- A crank that moves one leg of a toy, and a belt wheel for the child's later builds with 2 mm cord.
- 40,000 a year, two per toy.
- Datum: the shaft's outer end, on its axis. The last 8 mm of the 2 mm steel shaft has a flat, leaving 1.5 mm. The crank must stop at the flat's inner end. A collar on the shaft, 5 mm across and 3 mm long, fills the room from there to a fixed wall, but for 0.3 mm of end play.
- A 2 mm steel pin, with a head 3.6 mm across and 1 mm high, is pressed in from the inner side, at 10 mm radius, a quarter turn from the flat.
- The leg turns on the pin, its inner face 2.8 mm outside the datum, with 0.3 mm of play. A screw head on that face stands 1.8 mm towards the crank.
- Beyond 5 mm radius, a fixed panel begins 7.4 mm inside the datum, and beyond 18 mm radius, 5 mm inside it. Keep within 25 mm radius.
- Loads: 0.17 N·m; at the leg, 17 N across the pin and 12 N outward.

Serving as a belt wheel decides the form: a 36 mm pulley rather than a bare arm. Its groove, 2.6 mm wide and 1.7 mm deep, seats the cord with its centre just inside the rim. It is moulded in ABS, with slides for the groove.

The hub is 8 mm long, as long as the flat, and its D-shaped bore stops where the flat ends. Crush ribs in both press bores grip the steel without overstretching the bosses.

The pin's boss stands 2.5 mm out towards the leg. That gives the 0.3 mm of play and keeps the screw head at least 0.6 mm off the rim. Inward it reaches 5 mm, so the pin is held over 7.5 mm and its head still clears the panel.

The web is only 1.2 mm thick. A 1.6 mm rib on both faces joins hub to pin, and a cross of ribs stiffens the rest. Seven spare 1.5 mm holes serve other builds.

CAD program (build123d, mm):

```python
"""Crank pulley. z = 0 is the face toward the leg. The other face has a cross of ribs, with a boss round each hole."""

import math
from build123d import *

SIDES = (-1, 1)                 # below and above the middle of the groove
PLY = 2.5
SHAFT_D = 2
PRESS_BORE, BORE_LEAD = 1.9, 0.3        # the bore of toy gears and pulleys for 2 mm shafts
BORE_RIBS, BORE_RIB_H, BORE_RIB_R = 6, 0.04, 0.4    # in the stiff plastics only crush ribs are that tight, and a hub strains by under 2%
DRAFT, ROOT_R = 1, 0.4                  # draft on the bosses and rim, in degrees, and the radius at roots
INSIDE_W = 20.4                 # between the toy's side walls; each X counts from the middle between them
WALL_X = (INSIDE_W + PLY) / 2
WALL_OUT = WALL_X + PLY / 2
CRANK_R = 10
PULLEY_D, PULLEY_W, PULLEY_RIM = 36, 4.2, 3
GROOVE_DEPTH, GROOVE_MOUTH, GROOVE_FLOOR = 1.7, 2.6, 0.8
WEB, RIB_W, CRANK_ARM_W = 1.2, 1, 1.6
PULLEY_DISH = (PULLEY_W - WEB) / 2      # the recess on each side of the web
BOSS_D, BOSS_H, PULLEY_HUB_D = 4.2, 5, 5
SPARE_HOLE_R, SPARE_HOLE_D, SPARE_BOSS_D = 5, 1.5, 3.5
COLLAR_L = 3
LEG_X = 26.8                    # inner face of a leg
SIDE_PLAY, END_PLAY = 0.3, 0.3  # on each side of a leg, and of the crankshaft
THRUST_X = LEG_X - SIDE_PLAY
CRANKSHAFT_L = 48
PULLEY_X = CRANKSHAFT_L / 2     # a pulley's outer face
STAND_OFF = THRUST_X - PULLEY_X     # the pin's boss spaces the leg and its screw head off the rim
FLAT_Y = 0.5
FLAT_L = PULLEY_X - (WALL_OUT + END_PLAY + COLLAR_L)
FLOOR = (Align.CENTER, Align.CENTER, Align.MIN)


def polar(r, angle, start=(0, 0)):
    return (start[0] + r * math.cos(math.radians(angle)), start[1] + r * math.sin(math.radians(angle)))


def corners(sketch, *points):
    """The corners of a sketch that lie at these points."""
    return [sketch.vertices().sort_by_distance((*p, 0))[0] for p in points]


def taper(height):
    return height * math.tan(math.radians(DRAFT))


def press_bore(z0, z1, ribbed=True, blind=False):
    """A bore for a 2 mm shaft, with a lead-in at each open end. Only soft polyethylene takes it without ribs."""
    r = PRESS_BORE / 2
    mouths = [Location((0, 0, z0)), Location((0, 0, z1), (180, 0, 0))]
    with BuildPart() as bore:
        with BuildSketch(Plane.XY.offset(z0)):
            Circle(r + BORE_RIB_H if ribbed else r)
            if ribbed:
                with PolarLocations(r + BORE_RIB_R, BORE_RIBS, start_angle=180 / BORE_RIBS):
                    Circle(BORE_RIB_R, mode=Mode.SUBTRACT)
        extrude(amount=z1 - z0)
        with Locations(*mouths[:1 if blind else 2]):
            Cone(r + BORE_LEAD, r - BORE_LEAD, 2 * BORE_LEAD, align=FLOOR)
    return bore.part


def keyed_bore(length):
    """A press bore with a flat on its +Y side, which the shaft enters at the top."""
    with BuildPart() as bore:
        add(press_bore(0, length))
        with BuildSketch(Plane.YZ):
            Polygon((FLAT_Y, 0), (SHAFT_D, 0), (SHAFT_D, length), (FLAT_Y + BORE_LEAD, length), (FLAT_Y, length - BORE_LEAD), align=None)
        extrude(amount=SHAFT_D, both=True, mode=Mode.SUBTRACT)
    return bore.part


def grooved_wheel(diameter, width, rim):
    """A grooved rim from z = 0 to width, with a web in its middle."""
    r, mid, dish, web_top = diameter / 2, width / 2, (width - WEB) / 2, (width + WEB) / 2
    with BuildPart() as wheel:
        with BuildSketch(Plane.XZ) as section:
            Polygon((0, dish), (r - rim, dish), (r - rim + taper(dish), 0), (r, 0),
                    (r, mid - GROOVE_MOUTH / 2), (r - GROOVE_DEPTH, mid - GROOVE_FLOOR / 2), (r - GROOVE_DEPTH, mid + GROOVE_FLOOR / 2), (r, mid + GROOVE_MOUTH / 2),
                    (r, width), (r - rim + taper(width - web_top), width), (r - rim, web_top), (0, web_top), align=None)
            fillet(corners(section, (r - rim, dish), (r - rim, web_top), *[(r - GROOVE_DEPTH, mid + side * GROOVE_FLOOR / 2) for side in SIDES]), ROOT_R)
        revolve(axis=Axis.Z)
    return wheel.part


def boss(height, diameter=BOSS_D):
    """A drafted boss with a round root, standing on z = 0."""
    r = diameter / 2
    with BuildPart() as part:
        with BuildSketch(Plane.XZ) as half:
            Polygon((0, -ROOT_R), (r + ROOT_R, -ROOT_R), (r + ROOT_R, 0), (r, 0), (r - taper(height), height), (0, height), align=None)
            fillet(corners(half, (r, 0)), 0.9 * ROOT_R)
        revolve(axis=Axis.Z)
    return part.part


def rib(length, height, width=RIB_W):
    """A rib with round roots, standing on z = 0 along +X."""
    half = width / 2
    with BuildPart() as part:
        with BuildSketch(Plane.YZ) as section:
            Polygon((0, -ROOT_R), (half + ROOT_R, -ROOT_R), (half + ROOT_R, 0), (half, 0), (half, height), (0, height), align=None)
            fillet(corners(section, (half, 0)), 0.9 * ROOT_R)
            mirror(about=Plane.YZ)
        extrude(amount=length)
    return part.part


def hub(z0, web_bottom, web_top, z1, diameter=BOSS_D):
    """A boss on each side of a web."""
    with BuildPart() as part:
        with Locations((0, 0, web_top)):
            add(boss(z1 - web_top, diameter))
        with Locations(Location((0, 0, web_bottom), (180, 0, 0))):
            add(boss(web_bottom - z0, diameter))
    return part.part


web_top = PULLEY_DISH + WEB
spare = [*[polar(SPARE_HOLE_R, a) for a in (0, 90, 180, 270)], *[polar(CRANK_R, a) for a in (90, 180, 270)]]
with BuildPart() as part:
    add(grooved_wheel(PULLEY_D, PULLEY_W, PULLEY_RIM))
    with Locations((0, 0, web_top)):
        with PolarLocations(0, 4):
            add(rib(PULLEY_D / 2 - PULLEY_RIM + RIB_W / 2, PULLEY_DISH))
        with Locations(*spare):
            add(boss(PULLEY_DISH, SPARE_BOSS_D))
    # The crank's arm is a rib on both faces, from the hub to the pin's boss
    with Locations((0, 0, web_top), Location((0, 0, PULLEY_DISH), (180, 0, 0))):
        add(rib(CRANK_R, PULLEY_DISH, CRANK_ARM_W))
    with Locations(Location((SPARE_HOLE_R, 0, PULLEY_DISH), (180, 0, 0))):
        add(boss(PULLEY_DISH, SPARE_BOSS_D))
    add(hub(0, PULLEY_DISH, web_top, FLAT_L, PULLEY_HUB_D))
    add(keyed_bore(FLAT_L), mode=Mode.SUBTRACT)
    with Locations((CRANK_R, 0)):
        add(hub(-STAND_OFF, PULLEY_DISH, web_top, BOSS_H))
        add(press_bore(-STAND_OFF, BOSS_H), mode=Mode.SUBTRACT)
    with Locations(*spare):
        Cylinder(SPARE_HOLE_D / 2, PULLEY_W, align=FLOOR, mode=Mode.SUBTRACT)

result = part.part
```
